Sewing thread comes down from the cones to the front of the machine and must be led in a steady line to the tension discs. This part does that on the arm, and again lower down on the bed.

It stands on a cast-iron face that can be drilled and tapped up to 8 mm deep. The tension discs grip the thread 9 mm off that same face, so the thread should leave your part at about that height. The thread is about 0.8 mm thick, rough, and runs whenever the machine sews. The fitter must be able to turn the part to any direction in the plane of the face before fixing it. A new thread has to be easy to pass through. Three per machine, 900 a year.

One round post with one screw through it can be turned to any direction and then clamped, so that is the base: 10 mm across, 14 mm high, with an M4 × 20 button screw down its middle. The screw reaches 6 mm into the iron, within the 8 mm allowed.

The thread runs through a tube fused to the post's side, 43 mm long and 8.5 mm outside. Its axis is 10 mm off the face, close to the discs' height, and 7.5 mm to the side of the screw, so that the two holes miss each other. The 5 mm bore is wide enough to push a thread through by hand and leaves 1.75 mm of wall.

Post and tube are one investment casting in C45, drilled and blackened. I fit no ceramic eyes. That keeps it cheap, but rough thread will in time wear grooves at the mouths.

The thread bends over the mouths of the bore and would fray on square drilled edges. So both mouths have a 1 mm radius, polished before blackening; the 1.75 mm wall has room for it and keeps 0.75 mm flat outside it. The short end stands 6 mm from the screw's axis, 1 mm past the post. At only 2 mm from the axis, the cutter would graze the post's side by about 0.6 mm, and a thread that turns toward the post on its way to the discs would run over the edge this leaves.

CAD program (FreeCAD, mm):

```python
"""Guide tube."""

import FreeCAD as App
import Part
from FreeCAD import Vector

# Post, with a clearance hole for the Button screw M4x20
post = Part.makeCylinder(10 / 2, 14).cut(Part.makeCylinder(4.5 / 2, 14))

# The tube's short end stands 1 mm past the post, clear of the cutter that rounds its mouth
tube = Part.makeCylinder(8.5 / 2, 43, Vector(-6, -7.5, 10), Vector(1, 0, 0))
bore = Part.makeCylinder(5 / 2, 45, Vector(-7, -7.5, 10), Vector(1, 0, 0))

result = post.fuse(tube).cut(bore).removeSplitter()

# Round both mouths of the bore for the thread; polish them before blackening
mouths = [
    e for e in result.Edges
    if isinstance(e.Curve, Part.Circle) and abs(e.Curve.Radius - 5 / 2) < 1e-6
]
result = result.makeFillet(1, mouths)

Part.show(result)
```
